This part ties a drone's four arms together from below: each arm root has four M4 screws in a 28 × 16 mm rectangle centred at x ±354, y ±127 from the craft's middle, its long side 21° off the y axis, and pulls outward along the arm with 2.25 kN at full thrust. On top lie 19 mm box rails along y ±117, with 4 mm rivets at x ±35, ±105, ±223, ±250, ±277 and ±304, and across at x ±223, with 4 mm rivets at y ±32 and ±94; a tray with 11.2 kg of batteries on M4 screws at x ±105, y ±83, and cover posts at x 0 and ±198, y ±117; below hang bulkheads on M4 screws at x ±208, y ±84 and ±98, a floor on M4 screws at (±114, ±101), (-14, 101) and (14, -101), and antennas at x ±308, y 0. Screws on that floor, within x ±177 and y ±48, must be reached from above, and harnesses rise at x ±273, y ±44, all at -20 to +40 °C; 200 a year.

The arms' loads act in the plane of the part, so a flat plate carries them with the least metal. In 6061-T6 at 1.9 mm, a root's pull gives 2,250 / 4 / (4 × 1.9) = 74 MPa of bearing at each screw, against a yield near 240.

Its corners reach out along the arms to take the roots. One laser program cuts the outline and every hole, so the cut also sets the arms' positions to each other.

Three bays open the floor to a screwdriver: 192 × 188 mm in the middle and 70 × 188 mm toward each end, the end ones notched further outward. Between them stand two 18 mm bars at x ±105, which take the tray's screws and lie under the middle of each battery. The strips left beside the bays are 33 mm wide and backed by the side rails. Openings of 58 × 116 mm let the harnesses up, and the openings' corners are rounded so that no crack starts there.

The part in CadQuery (millimetres):

```python
"""Main deck."""

import math
import cadquery as cq

MOTOR_XY = 495
ARM_SWEEP = 21
ARM_L = 302
CORNERS = [(-1, -1), (-1, 1), (1, 1), (1, -1)]
ARM_SIN, ARM_COS = math.sin(math.radians(ARM_SWEEP)), math.cos(math.radians(ARM_SWEEP))
FOLD_X, FOLD_Y = MOTOR_XY - ARM_L * ARM_SIN, MOTOR_XY - ARM_L * ARM_COS
M4_CLEAR = 4.5
RIVET_HOLE = 4.1
CLINCH_HOLE = {3: 4.2, 4: 5.4, 5: 6.4}
RAIL_Y = 117
RAIL_HALF_L = 316
PLATE_T = 1.9
PLATE_HALF_W = 127
PLATE_END = 338
PLATE_R = 6
CROSS_X = 223
CROSS_RIVET_YS = (-94, -32, 32, 94)
DECK_BAR_X, DECK_BAR_W, BAY_HALF_W, BAY_END = 105, 18, 94, 184  # three bays open the floor to a driver; a bar lies under each pack
END_RIVETS, MID_RIVETS = (CROSS_X, 250, 277, 304), (35, DECK_BAR_X)
POST_XS = (-198, 0, 198)
DECK_CABLE_WAY, SIDE_WINDOW, BAY_NOTCH = (238, 296, -58, 58), (240, 300, 72, 98), (160, 212, -48, 48)  # x0, x1, y0, y1
TRAY_SCREW, BULKHEAD_SCREW_X, BULKHEAD_SCREW_YS = (DECK_BAR_X, 83), 208, (84, 98)
WALL_SCREW_XS, WALL_SCREW_Y = (-114, -14, 114), 101
ANTENNA_HOLE = 6.5
WHIP_X = 308
TAIL_END = -113
TAIL_SCREW_ZS, TAIL_SCREW_Y, PLATE_TIP = (-78, -106), 8, -70


def rounded_polygon(points, radius):
    return cq.Workplane("XY").polyline(points).close().extrude(PLATE_T).edges("|Z").fillet(radius)


def window(x0, x1, y0, y1, radius=PLATE_R):
    return rounded_polygon([(x0, y0), (x1, y0), (x1, y1), (x0, y1)], radius)


def quadrants(x, y):
    return [(sx * x, sy * y) for sx, sy in CORNERS]


def beside_arm(along, across):
    """A place in plan, from the joint face of the arm at +x +y."""
    return FOLD_X + along * ARM_SIN + across * ARM_COS, FOLD_Y + along * ARM_COS - across * ARM_SIN


COVER_POSTS = [(x, y) for x in POST_XS for y in (-RAIL_Y, RAIL_Y)]
PLATE_CORNER = [(PLATE_END, 50), beside_arm(TAIL_END - 3, 15), beside_arm(PLATE_TIP, 13.5), beside_arm(PLATE_TIP, -13.5), beside_arm(TAIL_END + 27, -17), (RAIL_HALF_L, PLATE_HALF_W)]
PLATE_END_OUTLINE = [(x, -y) for x, y in PLATE_CORNER[::-1]] + PLATE_CORNER
TAIL_SCREWS = [(x, sy * y) for sy in (1, -1) for z in TAIL_SCREW_ZS for t in (TAIL_SCREW_Y, -TAIL_SCREW_Y) for x, y in [beside_arm(z, t)]]
SPAR_RIVETS = [(x, y) for x in END_RIVETS for y in (-RAIL_Y, RAIL_Y)] + [(CROSS_X, y) for y in CROSS_RIVET_YS]
DECK_RIVETS = [(sx * x, y) for sx in (-1, 1) for x, y in SPAR_RIVETS] + [p for x in MID_RIVETS for p in quadrants(x, RAIL_Y)]
BULKHEAD_SCREWS = [(BULKHEAD_SCREW_X, sy * y) for y in BULKHEAD_SCREW_YS for sy in (-1, 1)]
WALL_SCREWS = [(s * x, s * WALL_SCREW_Y) for s in (-1, 1) for x in WALL_SCREW_XS]


def both_ends(points):
    return [*points, *((-x, -y) for x, y in points)]


deck = rounded_polygon(both_ends(PLATE_END_OUTLINE), PLATE_R)

bay_half_l = DECK_BAR_X - DECK_BAR_W / 2
deck = deck.cut(window(-bay_half_l, bay_half_l, -BAY_HALF_W, BAY_HALF_W))
for opening in (
    window(DECK_BAR_X + DECK_BAR_W / 2, BAY_END, -BAY_HALF_W, BAY_HALF_W),
    window(*BAY_NOTCH, 2 * PLATE_R),
    window(*DECK_CABLE_WAY, 2 * PLATE_R),
    window(*SIDE_WINDOW),
    window(*SIDE_WINDOW).mirror("XZ"),
):
    deck = deck.cut(opening).cut(opening.rotate((0, 0, 0), (0, 0, 1), 180))

for holes, d in (
    (both_ends(TAIL_SCREWS + BULKHEAD_SCREWS) + COVER_POSTS + WALL_SCREWS, M4_CLEAR),
    (DECK_RIVETS, RIVET_HOLE),
    (quadrants(*TRAY_SCREW), CLINCH_HOLE[4]),
    (both_ends([(WHIP_X, 0)]), ANTENNA_HOLE),
):
    deck = deck.pushPoints(holes).circle(d / 2).cutBlind(PLATE_T)

result = deck
```
